Sliding column of a telescoping microphone stand. Heights are from the column's foot unless stated.

- Top: screws into a 5/8"-27 socket (15.875 mm, pitch 0.941) with 9 mm of thread. The socket narrows to 14.95, then ends on a shoulder 10.5 mm deep, bored 13.
- Guide: a fixed collar, 22 mm long, its bore 16.15 at the lower end and 16.55 at the top. The socket's face rests on the collar's top at the lowest position. At the highest, the column's foot is level with the collar's lower end.
- Travel: at least 90 mm; 170 mm is free below the collar.
- Foot: takes a snap-in plastic plug, 12.8 across and 12 long, with a 13.7 bead whose square shoulder sits at 8.25 mm.
- A side clamp presses with up to 830 N.
- 100,000 a year, indoors, visible when raised.

The thread is 5/8", so 5/8" steel tube serves as it comes: 15.875 outside, with a 1.5 mm wall. S235 is cut, turned, threaded and painted. Its play in the collar is 0.275 mm at the lower end and 0.675 at the top.

Length follows from the stops: 22 mm in the collar, 10.5 in the socket and 107.5 of travel make 140. That leaves 17.5 mm over the travel asked.

The top 3 mm is turned down to 14.6, so it passes the 14.95 bore and its end seats on the shoulder instead of jamming on the last thread. Below it come 9 mm of thread.

Inside the foot, a groove 13.9 across runs from 8 to 11 mm up. Its square lower edge holds the plug's bead, and about 1 mm of wall is left outside it.

The model, in CadQuery:

```python
"""Inner tube."""

import cadquery as cq

MOUNT_D = 15.875
INNER_WALL, INNER_L, INNER_PILOT, PILOT_L = 1.5, 140, 14.6, 3  # 5/8" tube
BEAD_AT = 8
GROOVE_D, GROOVE_W = 13.9, 3  # for the plug's bead
INNER_BORE = MOUNT_D - 2 * INNER_WALL

r, bore, pilot = MOUNT_D / 2, INNER_BORE / 2, INNER_PILOT / 2
tube = (
    cq.Workplane("XZ")
    .polyline([
        (bore, 0),
        (r, 0),
        (r, INNER_L - PILOT_L),
        (pilot, INNER_L - PILOT_L + r - pilot),
        (pilot, INNER_L),
        (bore, INNER_L),
    ])
    .close()
    .revolve(360, (0, 0), (0, 1))
)
groove = cq.Workplane("XY", origin=(0, 0, BEAD_AT)).circle(GROOVE_D / 2).extrude(GROOVE_W)

result = tube.cut(groove)
```
